- Purpose: keep loose leads and fingers off a small belt drive on top of a robot's lift, under the hood. The belt runs at up to 600 rpm.
- Base: a flat plate, with M3 threads at x ±29, y 44. Origin on the first pulley's axis.
- Pulleys: 22 mm across, at y 0 and y 70. They and their shafts end 20 mm above the plate.
- Screw heads on the plate that also need room: M4 at x -10, y ±22; and four M3 round the second pulley, at x ±15.9, y 54.1 and 85.9. These four move 1 mm either way in y when the belt is tightened.
- Further M5 heads at x 33, y ±24 must stay reachable with the part in place.
- Free height under the hood: 47 mm.
- It comes off whenever the belt is set, with a hex key. The hood is taken off first.
- Outdoors: some rain can blow in through the lift's open slot, 10 mm in front of the cover. No load beyond a lead resting on it. Three a year.

With no load and three a year, a printed PETG box does the job, and rain does it no harm. It prints on its roof, so the hollow needs no filling. Only the two ears need support: they stand out 11 mm from the walls, 21 mm above the bed.

What stands on the plate sets the inside. Across, the motor's screw heads reach 18.7 mm from the middle, so 42 mm inside leaves 2.3 mm a side. Lengthwise it runs from y -29 to 92: that clears the M4 heads by 3.5 mm, and the M3 heads by 2.3 mm even when the motor is drawn right back. The inner height is 22 mm, 2 above the shafts. Walls and roof are 2 mm, enough for a lead to lie on.

Outside it is 46 mm wide, so the M5 heads at x 33 stay free for a key.

Two ears, 3 mm thick and 12 wide, reach out to the threads at ±29. They lie near the middle of the length, so two screws hold the whole cover down, and two screws free the belt once the hood is off.

CAD program (CadQuery, mm):

```python
"""Belt cover."""

import cadquery as cq

RIGHT, LEFT = -1, 1
SIDES = (RIGHT, LEFT)
CLEAR = {2.5: 2.9, 3: 3.4, 4: 4.5, 5: 5.5, 6: 6.6, 8: 9}  # ISO 273 medium
COLUMN_HALF = 31
BELT_C = 70
BELT_COVER_W, BELT_COVER_H, BELT_COVER_WALL, BELT_COVER_EAR = 46, 24, 2, (29, 44)


def rounded(width, height, radius, y, amount):
    return (
        cq.Workplane("XY", origin=(0, y, 0))
        .rect(width, height)
        .extrude(amount)
        .edges("|Z")
        .fillet(radius)
    )


BELT_COVER_SCREWS = [(s * BELT_COVER_EAR[0], BELT_COVER_EAR[1]) for s in SIDES]

length, middle = COLUMN_HALF + BELT_C + 24, (BELT_C + 24 - COLUMN_HALF) / 2

ears = rounded(2 * BELT_COVER_EAR[0] + 10, 12, 4, BELT_COVER_EAR[1], 3)
pocket = rounded(
    BELT_COVER_W - 2 * BELT_COVER_WALL,
    length - 2 * BELT_COVER_WALL,
    3,
    middle,
    BELT_COVER_H - BELT_COVER_WALL,
)
screws = cq.Workplane("XY").pushPoints(BELT_COVER_SCREWS).circle(CLEAR[3] / 2).extrude(3)

cover = (
    rounded(BELT_COVER_W, length, 5, middle, BELT_COVER_H)
    .union(ears)
    .cut(pocket)
    .cut(screws)
)

result = cover
```
